Two battery layers are joined in series at one point, and the joint carries up to 180 A. Each layer ends in a copper tab 0.5 mm thick. Between the facing tabs lie two plastic plates, 1.5 mm each, with a slot 11 mm wide and open to the outside at the joint.

An M4 steel screw with a 7 mm head and a nut 7 mm across flats pull the tabs together. I need the piece that fills the gap and carries the current, since the steel screw is a poor conductor. It must not rely on the plastic for its clamping. The pack is sealed and dry. One goes into each pack, 600 a year.

The two plates set the gap, so the piece is 3 mm long and the tabs are clamped on metal. Copper carries the current; tin keeps its end faces from oxidising.

A plain ring is enough, parted off in a lathe. The bore of 4.5 mm clears the M4 screw. The outside is 7 mm, the same as the screw's head and the nut's flats, so the clamping force runs straight through. That leaves 22.6 mm² of copper, or 8 A/mm² at 180 A over a very short path. In the 11 mm slot it has 2 mm of room on each side, so it can be placed by hand before the second layer comes down.

The part in build123d (millimetres):

```python
"""Bridge."""

from build123d import *

HOLDER_T = 1.5
RISER_D = 7
SLEEVE_BORE = 4.5


def outline(corners, plane=Plane.XZ):
    """A closed outline; a third number rounds that corner."""
    with BuildSketch() as sketch:
        Polygon(*[c[:2] for c in corners], align=None)
        for u, v, *radius in corners:
            if radius and radius[0] > 0:
                fillet(sketch.vertices().sort_by_distance((u, v, 0))[0], radius[0])
    return plane * sketch.sketch


def turned(corners):
    """A half section of radii and heights, revolved about z."""
    with BuildPart() as part:
        revolve(outline(corners), Axis.Z)
    return part.part


bore = SLEEVE_BORE
d = RISER_D
z0 = 0
z1 = 2 * HOLDER_T

result = turned([(bore / 2, z0), (d / 2, z0), (d / 2, z1), (bore / 2, z1)])
```
